This piece closes the rear of a hand-held battery tube and keeps the pack from rattling. It comes off with a screwdriver when the pack is changed.

Datum: the tube's end face, measured rearward.
- Tube: 53 mm across over a relief of diamonds 0.6 mm deep; bore 46 mm.
- Two ribs in the bore, 6 mm wide and opposite each other, reach in to 19.6 mm from the axis. They end flush with the tube and have pilot holes, 22.6 mm from the axis, for 2.2 × 9.5 mm thread-forming pan-head screws.
- Battery pack: 105 g, 35 × 18 mm, its 18 mm side in line with the ribs. It ends at 15.2 mm. A 4 mm foam pad goes behind it and should be squeezed by about 1 mm.
- The pack lies in a cradle that nearly fills the bore and ends 4.5 mm inside it.
- The unit is set down on this end, indoors.
- Overall length behind the joint: at most 25 mm.
- 200 a year.

The cap must centre itself, clear two ribs and press lightly on the pack. Powder-printed PA12 suits 200 a year and forms the diamonds without a split tool.

A 45.6 mm spigot enters the bore by 4 mm, 0.5 mm short of the cradle, with 0.2 mm of play all round. It is cut away 6.4 mm wide at the ribs. The cap is 21 mm long with a 3 mm floor, so 2.8 mm remain behind the pack and the 4 mm foam is squeezed by 1.2 mm. The 42.6 mm room inside clears the pack's corners.

The screws sit in two open notches, 4.6 mm wide, with their heads only 3 mm behind the joint. That leaves 6.5 mm of thread in the ribs, and short screws do. Inside, the material is left standing round each notch so that it doesn't break into the battery room.

The diamonds carry on from the tube and stop 2 mm before the end, where a plain chamfered rim takes the knocks of being set down.

The part in CadQuery (millimetres):

```python
"""End cap. x runs forward along the tube's axis, with the tube's end face at x = -157; the ribs lie at +z and -z."""

import math
import cadquery as cq

SIDE = 0.1  # half the play round the spigot and at each side of a rib
TAPPING_CLEAR = 2.5
TUBE_D, TUBE_L, CAP_L, TUBE_BORE = 53, 157, 21, 46
DIAMONDS = 32
DIAMOND_L = 5.4
DIAMOND_H = 0.6
RIM_L = 2
CAP_FLOOR, CAP_SPIGOT, CAP_SEAT, CAP_SCREW_R, NOTCH_W, RIB_W = 3, 4, 3, 22.6, 4.6, 6


def polar(r, degrees):
    return r * math.cos(math.radians(degrees)), r * math.sin(math.radians(degrees))


def across(x):
    """A workplane across the tube's axis, with local x along y and local y along z."""
    return cq.Workplane("YZ", origin=(x, 0, 0))


def turned(profile):
    """A body of revolution about x through points (x, diameter)."""
    return (
        cq.Workplane("XY")
        .polyline([(x, d / 2) for x, d in profile])
        .close()
        .revolve(360, (0, 0, 0), (1, 0, 0))
    )


def diamond_bar(start, length):
    """A bar along -x whose skin is a relief of four-sided diamonds."""
    bands = round(2 * length / DIAMOND_L)

    def corner(i, j):
        y, z = polar(TUBE_D / 2 - DIAMOND_H * ((i + j) % 2), 180 * j / DIAMONDS)
        return cq.Vector(start - length * i / bands, y, z)

    around = range(2 * DIAMONDS)
    facets = [[corner(i, j) for j in around] for i in (0, bands)]
    for i in range(bands):
        for j in around:
            cell = [corner(i, j), corner(i + 1, j), corner(i + 1, j + 1), corner(i, j + 1)]
            a, b, c, d = cell[1:] + cell[:1] if (i + j) % 2 else cell
            facets += [[a, b, d], [b, c, d]]
    faces = [cq.Face.makeFromWires(cq.Wire.makePolygon(points, close=True)) for points in facets]
    return cq.Workplane(obj=cq.Solid.makeSolid(cq.Shell.makeShell(faces)))


CAP_END = -TUBE_L - CAP_L

spigot = TUBE_BORE - 4 * SIDE
screws = [(0, side * CAP_SCREW_R) for side in (-1, 1)]

room = (
    across(CAP_END + CAP_FLOOR)
    .circle((spigot - 3) / 2)
    .extrude(CAP_L + CAP_SPIGOT)
    .cut(across(CAP_END).pushPoints(screws).rect(RIB_W + 2, RIB_W + 2).extrude(CAP_L))
    .union(across(-TUBE_L).rect(RIB_W + 4 * SIDE, 2 * TUBE_D).extrude(TUBE_L))
)

notches = (
    across(-TUBE_L - CAP_SEAT)
    .pushPoints([(0, side * (CAP_SCREW_R + 3)) for side in (-1, 1)])
    .slot2D(6 + NOTCH_W, NOTCH_W, 90)
    .extrude(-CAP_L)
    .union(across(-TUBE_L).pushPoints(screws).circle(TAPPING_CLEAR / 2).extrude(-CAP_L))
)

rim = TUBE_D - 2 * DIAMOND_H - 0.3
cap = (
    diamond_bar(-TUBE_L, CAP_L - RIM_L)
    .union(turned([
        (CAP_END, 0), (CAP_END, rim - 1.6), (CAP_END + 0.8, rim), (CAP_END + RIM_L + 1, rim), (CAP_END + RIM_L + 1, spigot),
        (CAP_SPIGOT - TUBE_L - 0.5, spigot), (CAP_SPIGOT - TUBE_L, spigot - 1), (CAP_SPIGOT - TUBE_L, 0),
    ]))
    .cut(room)
    .cut(notches)
)

result = cap
```
